- Plain bearing at one end of a deck's pitch pivot on a tracked carrier; 300 a year.
- Datum: the end face of the steel housing, 88 mm across.
- Housing: seat of 60 mm diameter, 52 mm deep, with a 1 mm chamfer at its mouth. The bearing has to stay in it without screws.
- Pin: 49.88 mm before it is hard chromed, rocking slowly through 35°.
- A deck hub, 70 mm across, faces the housing at 3.5 mm; 0.5 mm of that is play.
- Loads: 32 kN across the pin, and 4.3 kN sideways against the hub when the machine stands on a cross slope.
- Grease arrives from the housing's inner end. Mud and rain outside.
- Fitters replace it in the field.

Slow rocking under load, with grease and some dirt, suits phosphor bronze on a chromed pin. At 50 mm long, the pressure is 32,000 / (50 × 50) = 13 MPa, which is modest for bronze.

The sideways load needs a face of its own, so a 3 mm flange is turned on in one piece. At 76 mm across, it covers the whole of the hub's face and can't be lost as a loose washer could.

The outside is 60.06 mm for a press fit. A 2 mm long lead at the inner end starts it straight. The bore is made at 50 mm. That is 0.12 mm over the bare pin. Pressing in closes it by about 0.05 mm, and chrome 0.01 mm thick takes another 0.02 mm, so about 0.05 mm of running clearance on the pin should remain.

Seat and bore are turned in one chucking from cast bronze tube, so they are concentric. A 0.8 mm chamfer at the flange lets the pin enter.

In a plain bore, grease from the inner end can only creep along the gap on the unloaded side, and 35° of rocking carries little of it round to the loaded side. So the bore has a spiral groove, 4 mm wide and 1 mm deep, that makes one turn from the inner end and stops 5 mm short of the chamfer at the flange. With a full turn, it crosses the loaded side whichever way round the bush is pressed in. The groove leaves 4 mm of wall under it, and raises the pressure to 14 MPa, still modest. Run out at the chamfer, the groove would let grease straight out and mud in; stopped short, it still feeds the flange's face through the running gap.

The part in CadQuery (millimetres):

```python
"""Pivot bush."""

import cadquery as cq

THRUST_T = 3
PRESS = 0.06
PIVOT_PIN = 50
PIVOT_BUSH_OD = 60
PIVOT_BUSH_L = 50
GROOVE_W, GROOVE_DEEP, GROOVE_STOP = 4, 1, 5  # grease groove: width, depth, and how far it stops short of the flange's chamfer


def bush_section(bore, outside, length):
    """Corners of a flanged bush; the flange, from z = 0 up, is the thrust washer."""
    r, flange = (outside + PRESS) / 2, outside / 2 + 8
    return [(bore / 2, -length), (r - 0.6, -length), (r, 2 - length), (r, 0), (flange, 0), (flange, THRUST_T), (bore / 2 + 0.8, THRUST_T), (bore / 2, THRUST_T - 0.8)]


bush = (
    cq.Workplane("XZ")
    .polyline(bush_section(PIVOT_PIN, PIVOT_BUSH_OD, PIVOT_BUSH_L))
    .close()
    .revolve(360, (0, 0), (0, 1))
)

# the grease groove makes one turn from the inner end; its round-nosed tool starts 3 outside
nose = (GROOVE_W ** 2 / 4 + GROOVE_DEEP ** 2) / (2 * GROOVE_DEEP)
rise = PIVOT_BUSH_L + THRUST_T - 0.8 - GROOVE_STOP - GROOVE_W / 2
spiral = cq.Wire.makeHelix(rise, rise + 3, PIVOT_PIN / 2 + GROOVE_DEEP - nose, center=cq.Vector(0, 0, -PIVOT_BUSH_L - 3))
groove = (
    cq.Workplane(cq.Plane(spiral.positionAt(0), xDir=(1, 0, 0), normal=spiral.tangentAt(0)))
    .circle(nose)
    .sweep(spiral, isFrenet=True)
)

result = bush.cut(groove)
```
